Behind the rubber bumper at each end of a patrol robot something stiff must hold the rubber to the body. The body's end wall is flat 2.28 mm steel. Measured from the bumper's middle, it has 5.5 mm holes at −115, 0 and +115 mm and a 6 mm hole for a sensor lead at +95 mm, all on one level line. The rubber profile is 272 mm long and 43 mm high and will be bonded on; its hollow starts 15.7 mm in front of the wall, and the 3 mm web of rubber behind it leaves 12.7 mm for this part. The worst blow is a 70 kg robot at 1.5 m/s, 79 J, which about 30 mm of crushed rubber turns into some 2.6 kN against the wall on average, and 5.3 kN at the peak if the force rises evenly. It works outdoors in rain, and 240 are needed a year.

The wall backs this part along its whole length, so the blow only squeezes it: the peak of 5.3 kN over 272 × 38.1 mm is 0.51 MPa. What it needs is a flat face for the bond and enough depth for threads.

Flat bar of 6061-T6, 12.7 × 38.1 mm, gives both. It resists rain uncoated, and it only has to be sawn to 272 mm, drilled and tapped. The section leaves about 2.4 mm of rubber above and below it, so the profile wraps its edges.

Three M5 threads run right through the bar, in line with the wall's holes. Screws come from inside the body, so nothing shows or catches outside. A 12 mm screw engages 9.7 mm and stops short of the rubber. A plain 6 mm hole at +95 mm passes the sensor lead straight into the body.

CAD program (CadQuery, mm):

```python
"""Bumper rail, stood on end: z runs along its length from the bumper's middle, x outward from the body's end wall."""

import cadquery as cq

BUMPER_L = 272
BUMPER_RAIL, BUMPER_SCREWS, BUMPER_LEAD_Y = (12.7, 38.1), (-115, 0, 115), 95

rail = (
    cq.Workplane("XY")
    .box(*BUMPER_RAIL, BUMPER_L, centered=(False, True, True))
    .faces(">X")
    .workplane(origin=(0, 0, 0))
    .pushPoints([(0, y) for y in BUMPER_SCREWS])
    .hole(5)
    .faces(">X")
    .workplane(origin=(0, 0, 0))
    .pushPoints([(0, BUMPER_LEAD_Y)])
    .hole(6)
)

result = rail
```
